- The knob by which a user sets feed speed, over about five turns. It must be easy to see and to hold with dusty hands.
- Datum: flat top of the brass control screw on which it sits, heights upwards.
- Control screw: centring bore 20 mm; two M4 threads on a 25 mm radius, opposite each other.
- Scale plate: 66 mm across, 1 mm thick, held by the same two screws, underside 3 mm above the datum.
- Fixed cover under the dial: its top is 0.5 mm below the datum and about 76 mm across, 77 mm at 19.5 mm below.
- Keep the dial's rim within 7 mm above the datum, since a clamp handle passes over.
- Load: about 2 N m by hand.
- 5 to 40 °C; 400 a year.

A coloured, fluted knob with an even wall suits moulding, and it is small enough for a modest mould. I choose ABS in orange, coloured through, so wear does not hide it.

The dial is 90 mm across at its rim. At 2 N m that asks 2/0.045 = 44 N from the fingers. Eight shallow flutes, 2 mm deep, give them hold. The skirt hangs 19.5 mm down round the fixed cover and keeps chips out of the gap, with more than 1 mm clear all round.

The wall is about 3 mm throughout. The outside tapers by 1.5°, and every face opens up or down, so the mould needs no slides.

Underneath, a short ring of 19.8 mm centres the dial in the control screw. The two M4 screws clamp scale plate and dial together. The plate lies in a recess 2.5 mm deep, and the rim ends 5.5 mm above the datum, under the passing handle.

The model, in CadQuery:

```python
"""Dial. The datum, the flat top of the control screw, lies at z = -17.5; z points up."""

import math
import cadquery as cq

CLEAR = {3: 3.4, 4: 4.5, 5: 5.5, 6: 6.6, 8: 9, 10: 11, 12: 13}


def polar(r, angle):
    return r * math.cos(math.radians(angle)), r * math.sin(math.radians(angle))


control_top = -17.5
dial_pilot = 20
dial_r, dial_top, dial_floor, dial_plate_r = 45, -12, -14.5, 33
dial_screws = [polar(25, a) for a in (80, 260)]


def turned(points):
    """A half section of (radius, z) points, revolved about z."""
    return cq.Workplane("XZ").polyline(points).close().revolve(360, (0, 0, 0), (0, 1, 0))


dial_rim = -37


def fluted(inset):
    """The drafted grip, run 1 mm past the top for the turned section to trim."""
    sketch = (
        cq.Sketch()
        .circle(dial_r - inset)
        .parray(dial_r + 20, 22.5, 360, 8)
        .circle(22 + inset, mode="s")
        .reset()
        .clean()
    )
    return (
        cq.Workplane("XY", origin=(0, 0, dial_rim))
        .placeSketch(sketch)
        .extrude(dial_top - dial_rim + 1, taper=1.5)
    )


def dial_outside():
    return fluted(0).intersect(
        turned([(0, dial_rim), (50, dial_rim), (50, dial_top - 9), (43, dial_top - 1.5), (41, dial_top), (dial_plate_r + 1.5, dial_top), (dial_plate_r + 0.3, dial_floor), (0, dial_floor)])
    )


cavity = fluted(2.8).intersect(
    turned([(0, dial_rim), (50, dial_rim), (50, dial_top - 13), (40, dial_top - 3), (36.5, dial_top - 3), (35, control_top), (0, control_top)])
)
pilot = turned([(8.2, control_top - 3), (dial_pilot / 2 - 0.25, control_top - 3), (dial_pilot / 2 - 0.1, control_top), (8, control_top)])  # pilot in the control screw
screw_holes = (
    cq.Workplane("XY", origin=(0, 0, dial_top))
    .pushPoints(dial_screws)
    .circle(CLEAR[4] / 2)
    .extrude(-6)
)

result = dial_outside().cut(cavity).union(pilot).cut(screw_holes)
```
